Tyre for the steered, undriven wheels of a 440 g off-road model car.

- Rim 18 mm wide: a 2 mm bead seat at each edge, 39.2 mm in diameter, and between them a raised band 14 mm wide and up to 40.4 mm in diameter
- Glued to the rim, and stretched over it by hand
- Rolling diameter 55 mm, which sets the car's height
- Must bite sideways on loose gravel, dust and short grass while turned up to 28°
- Carries about 1 N standing and about 45 N in a landing from 0.5 m, with no air pressure
- Nothing stands close to its outside
- 0 to 40 °C, damp
- 60,000 a year

An undriven tyre needs side grip in any direction more than traction, so the tread is small round pins rather than bars: nine rows of 48. Each stands 0.7 mm above the carcass and tapers to 1.1 mm at its tip, so it leaves the mould easily. The crown is rounded across its width, so the middle row reaches the full 55 mm diameter and the outermost rows about 53 mm.

With no air inside, the rubber itself carries the car. The carcass is 2.4 mm thick at the crown and about as thick in the sidewalls, which bulge to 19.2 mm overall. It is hollow, so it can flatten in a landing; how far it does under 45 N is to be tested.

Two 2 mm beads fit the rim's seats on either side of its band, which centres the tyre while the glue sets.

Natural rubber stretches enough to be compression moulded round a solid core, stripped off it, and later pulled over the rim.

The part in CadQuery (millimetres):

```python
"""Front tyre."""

from math import sqrt
import cadquery as cq

TYRE_R = 27.5
RIM_R = 19.6
FRONT_W = 18
BEAD = 2
FRONT_ROWS = 48


def sidewalls(section, width, shoulder):
    """Closes a tyre's section below its crown, which ends 1 short of the rim's width."""
    half, inside = width / 2, shoulder - 1.8
    return (
        section
        .threePointArc((shoulder - 0.5, half + 0.1), (shoulder - 1.7, half + 0.6))
        .lineTo(RIM_R, half)
        .lineTo(RIM_R, half - BEAD)
        .lineTo(inside - 1, half - BEAD)
        .lineTo(inside + 0.6, half - 5)
        .lineTo(inside + 0.6, 5 - half)
        .lineTo(inside - 1, BEAD - half)
        .lineTo(RIM_R, BEAD - half)
        .lineTo(RIM_R, -half)
        .lineTo(shoulder - 1.7, -half - 0.6)
        .threePointArc((shoulder - 0.5, -half - 0.1), (shoulder, 1 - half))
        .close()
    )


crown, edge = TYRE_R - 0.7, FRONT_W / 2 - 1
shoulder = sqrt(crown ** 2 - edge ** 2)
pin = cq.Solid.makeCone(0.8, 0.55, 1.1, pnt=cq.Vector(0, 0, TYRE_R - 1.1))

section = cq.Workplane("XZ").moveTo(shoulder, -edge).threePointArc((crown, 0), (shoulder, edge))
tyre = sidewalls(section, FRONT_W, shoulder).revolve(360, (0, 0, 0), (0, 1, 0))

pins = [
    pin.moved(
        cq.Location((0, 0, 0), (0, 0, 1), (k + 0.25 + row % 2 / 2) * 360 / FRONT_ROWS)
        * cq.Location((0, 0, 0), (0, 1, 0), 90 + 3.7 * row)
    )
    for k in range(FRONT_ROWS)
    for row in range(-4, 5)
]

result = tyre.union(cq.Workplane("XY").newObject(pins))
```
